Design the lower left rail of a clean bench's wheeled stand. It joins two legs, carries two castors and ties the side frame to a cross frame. Distances run forward from the rear leg's centre line.

- Legs: 40 mm square steel tube with 1.5 mm walls, at 0 and 645 mm, rising from open 45° mitres. The rail's centre line is 125 mm above the floor.
- Castor seats: upright round steel bosses, 18 mm in diameter, at 32 and 613 mm. They enter from below and reach the underside of the rail's top. Both ends of each boss must be fixed.
- Castors: 52 kg each at worst. The wheel touches the floor up to 33 mm to any side of its boss.
- Cross frame: on the inboard side, two M8 bolts at 105 and 323 mm, at mid-height. Once the frames meet, the rail's inside can't be reached.
- 400 a year, for indoor use.

Three things meet in this rail: mitred legs, castor bosses and bolts that must hold in a closed tube.

It is sawn from 40 x 40 x 1.5 mm S235 tube, matching the legs, with a 45° mitre at each end. That makes it 685 mm long underneath and 605 mm on top. It is drilled, welded into its frame and powder coated.

- **Castor holes.** Two 18 mm holes pierce only the lower wall. At 32 mm from the leg's centre line, the top of the boss lies just inside the open mitre, where a torch can weld it to the upper wall before the leg closes the end.
- **Bolt holes.** A 1.5 mm wall holds little more than one turn of an M8 thread. Two 11 mm holes in the inboard wall therefore take rivet nuts. Until those are set, the holes vent the frame during welding.
- **Stress.** The wheel can stand 32 + 33 = 65 mm from the leg: 507 N x 65 mm = 33 N m. Beside the 18 mm hole about 1,900 mm³ of section modulus is left, so 17 MPa.

CAD program (FreeCAD, mm):

```python
"""Bottom rail left.

x runs forward from the rear leg's centre line. In the stand, +y points up and -z inboard,
so FRONT drills the lower wall and DOWN the inboard one.
"""

from math import radians, tan
import FreeCAD as App
import Part
from FreeCAD import Vector

UP = Vector(0, 0, 1)
DOWN = Vector(0, 0, -1)
FRONT = Vector(0, -1, 0)
TUBE, TUBE_WALL, TUBE_R = 40, 1.5, 3
STAND_DEPTH = 685
SIDE_RAIL = STAND_DEPTH - TUBE
FOOT_BOLTS = (105, 323)
CASTOR_SEATS = (32, SIDE_RAIL - 32)
CASTOR_BOSS = 18


def rounded_bar(size, r, length):
    """A square bar along x with rounded long edges, 50 over at each end."""
    box = Part.makeBox(length + 100, size, size, Vector(-50, -size / 2, -size / 2))
    return box.makeFillet(r, [e for e in box.Edges if e.Length > length])


def bar(section, length, size, mitres=(0, 0)):
    """A length of a section in the yz plane, from x = 0; mitres shorten it toward +y."""
    start, end = [size * tan(radians(a)) for a in mitres]
    outline = Part.makePolygon([
        Vector(-start, -size, -size),
        Vector(length + end, -size, -size),
        Vector(length - end, size, -size),
        Vector(start, size, -size),
        Vector(-start, -size, -size),
    ])
    return section.common(Part.Face(outline).extrude(Vector(0, 0, 2 * size)))


def hole(d, place, turn, reach=8):
    """Cutter for a round hole through the wall at the place."""
    return Part.makeCylinder(d / 2, 2 * reach, place - turn * reach, turn)


side = -1
length = SIDE_RAIL
mitres = (45, 45)
drilled = [(x, FRONT, CASTOR_BOSS) for x in CASTOR_SEATS] + [(x, UP if side > 0 else DOWN, 11) for x in FOOT_BOLTS]
size = TUBE

section = rounded_bar(size, TUBE_R, length).cut(
    rounded_bar(size - 2 * TUBE_WALL, TUBE_R - TUBE_WALL, length)
)
piece = bar(section, length, size, mitres)
for x, turn, d in drilled:
    piece = piece.cut(hole(d, Vector(x, 0, 0) + turn * (size / 2), turn))

result = piece
Part.show(result)
```
